At the end of a cable-lifting arm on a seabed trencher, this piece joins the arm to a rotary actuator that swings a hook. On the arm's side it meets the square ends of two upright plates, each 15 mm thick and 160 mm high, with 50 mm between them and centred on the actuator's axis; on the other side sits the actuator's 290 mm round foot, 20 mm thick, with eight 17.5 mm holes on a 250 mm circle that straddle the vertical. It passes up to 13 kN m of twist about that axis and the weight of 1 t of cable hanging 365 mm beyond the joint face, in sea water; four are needed a year.

The actuator's foot sets the pattern, and the arm's two plates need a flat face to be welded to. A disc cut from 20 mm S355 plate does both.

It is 300 mm across, 5 mm larger all round than the actuator's foot, and leaves 17 mm of steel outside each hole. The eight holes are tapped M16 right through. Nuts are not needed behind the disc, nor a second spanner to hold them, and the full 20 mm gives a thread 1.25 diameters long.

The twist of 13 kN m on a 125 mm radius is 13 kN for each bolt, or 83 MPa of shear in an M16 thread even with no help from friction. The hanging cable adds 9.8 x 0.365 = 3.6 kN m of bending, which the same circle takes as tension.

CAD program (FreeCAD, mm):

```python
"""Wrist flange."""

import math
import FreeCAD as App
import Part
from FreeCAD import Vector

WRIST_T = 20
WRIST_PCD = 250
WRIST_BOLTS = 8


def polar(r, degrees, centre=(0, 0)):
    return centre[0] + r * math.cos(math.radians(degrees)), centre[1] + r * math.sin(math.radians(degrees))


def circle_of(count, diameter, centre=(0, 0), start=None):
    """Points of a bolt circle, which straddle the axes unless a start is given."""
    return [polar(diameter / 2, (180 / count if start is None else start) + 360 * k / count, centre) for k in range(count)]


def holes(points, d, depth):
    """Round holes up from the XY plane."""
    return [Part.makeCylinder(d / 2, depth, Vector(x, y, 0)) for x, y in points]


flange = Part.makeCylinder(WRIST_PCD / 2 + 25, WRIST_T)
flange = flange.cut(holes(circle_of(WRIST_BOLTS, WRIST_PCD), 16, WRIST_T))

result = flange
Part.show(result)
```
